This closes the outer end of a robot finger's knuckle, backs two worm shafts and stops the finger when it opens. Origin: the base joint's axis, in the knuckle's mid-plane, seen from outside with the finger's left on your right.

The knuckle's end face is 13.9 mm out and 24.6 wide. It has M2 threads 9.3 either side, 10.6 and 21.6 below the joint; at the upper left a plain 2.4 mm hole leads instead to an M2 thread in the arm, 28.9 further in. The worms lie 16.25 below, 5.4 to the right and 5.6 to the left. Their thrust bearings' shims, 8 × 4 mm, push outward with up to 216 N. A 2 mm hex key must reach each worm.

Fully open, the link's back, 7.6 wide, is 10.77 below the joint at that face and rises outward by 4.4°. It must stop there against 2.7 N m. Nothing may stand beyond 16.5 mm out, where the link's cover passes, or above 7.4 below the joint. 180 a year.

A flat plate does all three jobs, so it is cut from 6061 sheet, with holes and edges finished on the mill. No tool is needed for 180 a year.

It is 1.5 mm thick. Countersunk M2 heads need 1.1 of that, so they finish flush and leave the link's cover its room. Four of them hold the plate against the worms' thrust; the upper left one is long and also ties the knuckle to the arm.

The link stops on the floor of a notch in the top edge, 9.4 mm wide for a link of 7.6. The stop force, 2.7 N m / 13.9 mm = 194 N, runs in the plate's own plane, where it is stiff.

Two 3.2 mm holes pass the key. They are smaller than the shims' 4 mm bore, so each shim is backed over its whole face. The outer upright edges are rounded by 1 mm.

CAD program (FreeCAD, mm):

```python
"""End plate. Backs the worms' outer thrust bearings, and is the link's open stop. A 2 mm key reaches the worms through it.

x points outward, y to the finger's left and z up. The base joint's axis lies at x = 50, z = 58, since z counts from the hand's mounting face."""

import math
import FreeCAD as App
import Part
from FreeCAD import Vector

JOINT_X, JOINT_Z = 50, 58
LINK_LENGTH = 70
LINK_OPEN = 2.5
HALF = 12.3
KNUCKLE_R = 15.4
SLOT_HALF = 4.1
PLATE_T, PLATE_LOW, PLATE_TOP, PLATE_SCREW_Y, PLATE_SCREW_Z = 1.5, 33, 50.3, 9.3, (36.4, 47.4)
WHEEL_TEETH = 50
WORM_MODULE = 0.5
WORM_PITCH_D = 7.5
BASE_WORM_Y, TIP_WORM_Y = 5.4, -5.6
SPINE_R = 11.8
SPINE_END_R = 9.5
FLAT_HEAD = {1.6: (3, 3.6), 2: (3.8, 4.4)}
X = Vector(1, 0, 0)
WHEEL_R = WORM_MODULE * WHEEL_TEETH / 2
WORM_Z = JOINT_Z - WHEEL_R - WORM_PITCH_D / 2
BASE_WORM, TIP_WORM = (BASE_WORM_Y, WORM_Z), (TIP_WORM_Y, WORM_Z)
KNUCKLE_END = JOINT_X + KNUCKLE_R
PLATE_X = KNUCKLE_END - PLATE_T
SPINE_TAPER = math.degrees(math.asin((SPINE_R - SPINE_END_R) / LINK_LENGTH))


def spine_back(x):
    """Height of the open link's back above the mounting face."""
    slope = math.radians(LINK_OPEN + SPINE_TAPER)
    return JOINT_Z - SPINE_R / math.cos(slope) + (x - JOINT_X) * math.tan(slope)


def bore(at, way, d, depth, sink):
    """A through hole from its mouth along a way. sink: diameter of its 90 degree mouth."""
    r, mouth = d / 2, (sink - d) / 2
    cone = Part.makeCone(r + mouth + 0.05, r, mouth + 0.05, at - way * 0.05, way)
    shank = Part.makeCylinder(r, depth - mouth + 1, at + way * mouth, way)
    return cone.fuse(shank)


def countersunk(at, way, d, depth):
    return bore(at, way, d + 0.2, depth, FLAT_HEAD[d][1])


KNUCKLE_ROUND = 1
PLATE_SCREW_HOLES = [countersunk(Vector(KNUCKLE_END, y, z), -X, 2, PLATE_T) for y in (-PLATE_SCREW_Y, PLATE_SCREW_Y) for z in PLATE_SCREW_Z]
PLATE_HOLES = [
    *PLATE_SCREW_HOLES,
    *[bore(Vector(KNUCKLE_END, *p), -X, 3.2, PLATE_T, 3.8) for p in (BASE_WORM, TIP_WORM)],
]

plate = Part.makeBox(PLATE_T, 2 * HALF, PLATE_TOP - PLATE_LOW, Vector(PLATE_X, -HALF, PLATE_LOW))
outer_edges = [e for e in plate.Edges if e.CenterOfMass.x > KNUCKLE_END - 0.01 and abs(e.CenterOfMass.y) > HALF - 0.1]
plate = plate.makeFillet(KNUCKLE_ROUND, outer_edges)

# Slot for the open link's back
slot_low = spine_back(PLATE_X) - 0.02
slot_half = SLOT_HALF + 0.6
slot = Part.makeBox(PLATE_T + 2, 2 * slot_half, PLATE_TOP + 5 - slot_low, Vector(PLATE_X - 1, -slot_half, slot_low))
slot_corners = [e for e in slot.Edges if e.CenterOfMass.z < slot_low + 0.01 and abs(e.CenterOfMass.y) > slot_half - 0.01]
slot = slot.makeFillet(1.1, slot_corners)
plate = plate.cut(slot)

for hole in PLATE_HOLES:
    plate = plate.cut(hole)

result = plate.removeSplitter()
Part.show(result)
```
